- Two cable loops hang between the fixed frame of a wafer robot and a plate that lifts by 15 mm. This post, under the plate, anchors their moving ends, so that the cables do not work against the plate's edge.
- Datum: the plate's underside and the post's axis; distances run downward.
- The plate is 6 mm thick and can be drilled on that axis.
- Loop one is a 9 mm bundle in a P-clip. The clip has a 9 mm wide ear, 2 mm thick, with an M3 x 8 screw 14 mm down on one side of the post.
- Loop two is a 4.4 mm sleeve of motor leads. It is tied to the opposite side, 22 mm down.
- The cables come through a notch whose edge is 10 mm from the axis.
- Loads are the loops' weight and their pull as they roll.
- Room air, 18 to 28 °C; 120 posts a year.

Both loops need a firm hold just below the notch, one by a screw and one by a tie. I use a 10 mm square bar of 6061, milled to 27 mm length. Its flats keep the clip from rocking and give the tied leads a face to lie on.

The corners reach 7.1 mm from the axis, so about 3 mm stays free to the notch at any angle. The fitter can thus turn the post to suit the cables before tightening it.

An M3 thread crosses the bar 14 mm down. The clip's screw enters it by 6 mm and ends 4 mm short of the far side, where the motor leads lie. The bar runs on 5 mm past the middle of the tie, so the tie does not sit at its very end.

An M4 screw through the plate holds the post. Its thread is 10 mm deep and leaves 2.5 mm to the cross hole.

CAD program (OpenSCAD, mm):

```openscad
// Clip post. Hangs under the cage plate and takes the pull of both loops, so that nothing moves in the notch.
// Drawn upside down: z = 0 is the plate's underside, and +z runs down from it.

$fn = 96;

STALK = 10;
STALK_TAPPED = 10;
CLIP_POST = 27;
CLIP_POST_HOLE = 14;
eps = 0.01;

difference() {
    translate([-STALK / 2, -STALK / 2, 0])
        cube([STALK, STALK, CLIP_POST]);

    translate([0, 0, -eps])
        cylinder(d = 4, h = STALK_TAPPED + eps);

    translate([0, 0, CLIP_POST_HOLE])
        rotate([0, 90, 0])
            cylinder(d = 3, h = STALK + 2 * eps, center = true);
}
```
